With wet or greasy fingers, a cook pushes this knob in 4 mm and turns it through 175° to set a burner: off at 0°, full flame at 135°, low flame at 175°. It drives a valve stem of 8 mm, 6.5 mm over its flat, which ends 2.5 mm behind the panel's front face, inside an 18 mm hole. Round it on the panel lies a fixed scale ring with a 54 mm opening, its face 14 mm proud; two screw heads in that opening stand 2.2 mm high. The cook must read the setting from the knob at arm's length. It sits beside a burner, and 500 are made a year.

The stem ends behind the panel, so the knob has to reach in for it. A hub 12 mm across and 20 mm long does that. Its socket grips the last 6 mm of the stem, 0.08 mm under size, and a 1.2 mm slit lets a spring ring draw it tight.

Greasy fingers turn a bar better than a round knob. The bar is 47 mm long, 14 mm wide and 16 mm high, on a 52 mm skirt that runs 1 mm clear inside the ring. The skirt's underside rides 11.5 mm off the panel, so a 4 mm push still leaves 5 mm over the screw heads. A groove at one end of the bar, 1.4 mm wide and 0.6 mm deep, is the pointer. It is filled with white paint over its whole 14 mm before the knob is fitted. In the same black as the bar it can't be read at arm's length, and at low flame the bar lies within 5° of where it lies at off, so a cook can take a burning flame for off. At 700 mm the white line's width spans 1.4 / 700 = 0.002 rad, or 7 minutes of arc, where a normal eye resolves 1.

Glass-filled PA6 stays stiff near the burner and keeps the socket's grip. It is injection-moulded, so the bar is hollowed from behind by two pockets. The walls beside them are 2 to 3 mm thick, and the bar's sides have 4° of draft.

The model, in CadQuery:

```python
"""Gas knob. z = 0 is the skirt's underside, 11.5 mm in front of the panel; z points at the cook."""

import math

import cadquery as cq

KNOB_WALL = 2.5
GAS_SKIRT_D, GAS_SKIRT_T, GAS_BAR_W, GAS_BAR_H = 52, 3, 14, 16
GAS_HUB_D = 12
GAS_HUB_L = 20
KNOB_SLIT = 1.2
GAS_STEM = (8, 6.5)
STEM_SEAT = 6
KNOB_TIGHT = 0.08


def turn(*profile):
    """Revolves a profile of (diameter, z) about Z."""
    points = [(d / 2, z) for d, z in profile]
    return cq.Workplane("XZ").polyline(points).close().revolve(360, (0, 0), (0, 1))


def block(x, y, z):
    size = (x[1] - x[0], y[1] - y[0], z[1] - z[0])
    return cq.Workplane("XY", origin=(x[0], y[0], z[0])).box(*size, centered=False)


def flatted(d, flat, z0, z1, taper=0):
    """A control stem, or its socket, with one flat."""
    r = d / 2
    y = r - flat
    x = math.sqrt(r**2 - y**2)
    return (
        cq.Workplane("XY", origin=(0, 0, z0))
        .moveTo(-x, y)
        .lineTo(x, y)
        .threePointArc((0, r), (-x, y))
        .close()
        .extrude(z1 - z0, taper=taper)
    )


def socket(stem, z0, z1, taper=0):
    return flatted(stem[0] - KNOB_TIGHT, stem[1] - KNOB_TIGHT, z0, z1, taper)


def slit(d, z, depth):
    """Lets a spring ring draw a knob's hub onto its stem."""
    return cq.Workplane("XY", origin=(0, 0, z)).rect(2 * d, KNOB_SLIT).extrude(depth, taper=0.6)


top = GAS_SKIRT_T + GAS_BAR_H

skirt = turn(
    (0, 0), (GAS_SKIRT_D, 0), (GAS_SKIRT_D, GAS_SKIRT_T - 1), (GAS_SKIRT_D - 3, GAS_SKIRT_T), (0, GAS_SKIRT_T)
)
bar = (
    cq.Workplane("XY", origin=(0, 0, GAS_SKIRT_T))
    .placeSketch(cq.Sketch().rect(GAS_SKIRT_D - 5, GAS_BAR_W).vertices().fillet(4))
    .extrude(GAS_BAR_H, taper=4)
)
pocket = (
    cq.Workplane("XY")
    .placeSketch(cq.Sketch().rect(14, GAS_BAR_W - 5.5).vertices().fillet(1))
    .extrude(top - KNOB_WALL, taper=1)
)
hub = turn((0, 0), (GAS_HUB_D + 0.3, 0), (GAS_HUB_D - 0.3, -GAS_HUB_L), (0, -GAS_HUB_L))

knob = (
    skirt.union(bar)
    .faces(">Z")
    .edges()
    .fillet(2)
    .cut(pocket.translate((-13.5, 0, 0)))
    .cut(pocket.translate((13.5, 0, 0)))
    .union(hub)
    .cut(socket(GAS_STEM, -GAS_HUB_L, STEM_SEAT - GAS_HUB_L))
    .cut(socket(GAS_STEM, STEM_SEAT - GAS_HUB_L, top - KNOB_WALL, 0.6))
    .cut(slit(GAS_HUB_D, -GAS_HUB_L, STEM_SEAT + 2))
    # Pointer, filled with white paint after moulding
    .cut(block((8, GAS_SKIRT_D / 2), (-0.7, 0.7), (top - 0.6, top)))
)

result = knob
```
